A small cable box sits against the forearm of a rover's arm, a carbon tube of 38 mm outside diameter, and this part holds it there from behind. The box has a half-round seat for the tube and a flat face 0.5 mm short of the tube's axis. Four M3 threaded inserts in that face stand at the corners of a rectangle, 48 mm across the tube and 22 mm along it. The cables may pull with 20 N, 30 mm from the axis, and must not turn the box. The forearm folds beside another tube, so nothing may stand more than 45 mm from the axis. Dust and showers are normal. One is made a year, and the tube must not be drilled.

The pull twists the box with 20 × 0.03 = 0.6 Nm. At a friction of 0.2, gripping the tube with 0.6 / (2 × 0.2 × 0.019) = 79 N is enough, so a printed half clamp will do. I sinter it in PA12; one piece doesn't justify machining a curved shell.

It is a half shell, 4 mm thick and 38 mm long, with a flat ear 6 mm thick on each side. The ears stop 0.5 mm short of the axis. With the box's own half millimetre that leaves a gap of 1 mm, so the four M3 screws press on the tube and not ear on ear.

The ears reach 29 mm to each side and stay within 30 mm of the axis, well inside the room. The screws lie close to the shell, to keep the ears short. Clearances of 6.4 mm are therefore cut into its flanks for heads and key.

The part in FreeCAD (millimetres):

```python
"""Conduit strap."""

import FreeCAD as App
import Part
from FreeCAD import Vector

CLEAR = {2: 2.4, 2.5: 2.9, 3: 3.4, 4: 4.5, 5: 5.5, 6: 6.6, 8: 8.2}
FORE_TUBE = (38, 34)
CLAMP_GAP = 1
GUIDE_H = 38
X = Vector(1, 0, 0)
Z = Vector(0, 0, 1)


def corners_of(width, height, centre=(0, 0)):
    return [(centre[0] + i * width / 2, centre[1] + j * height / 2) for i in (-1, 1) for j in (-1, 1)]


def drill(shape, x, points, d, depth, way):
    """Cut holes along way, starting from the (y, z) points at x."""
    return shape.cut([Part.makeCylinder(d / 2, depth, Vector(x, y, z), way) for y, z in points])


def block(xs, ys, zs):
    return Part.makeBox(xs[1] - xs[0], ys[1] - ys[0], zs[1] - zs[0], Vector(xs[0], ys[0], zs[0]))


def both(size, middle=0):
    return middle - size / 2, middle + size / 2


GUIDE_SCREWS = corners_of(48, 22)


def add_strap(bore, width, height, holes):
    """The rear half of a printed tube clamp, toward -x, with ears 6 thick."""
    base = Vector(0, 0, -height / 2)
    strap = Part.makeCylinder(bore / 2 + 4, height, base, Z)
    strap = strap.fuse(block((-6.5, 0), both(width), both(height)))
    strap = strap.cut(block((-CLAMP_GAP / 2, bore), both(2 * width), both(height + 2)))
    strap = strap.cut(Part.makeCylinder(bore / 2, height, base, Z))
    strap = drill(strap, -6.5, holes, CLEAR[3], 7, X)
    strap = drill(strap, -6.5, holes, 6.4, bore, -X)
    return strap.removeSplitter()


result = add_strap(FORE_TUBE[0], 58, GUIDE_H, GUIDE_SCREWS)
Part.show(result)
```
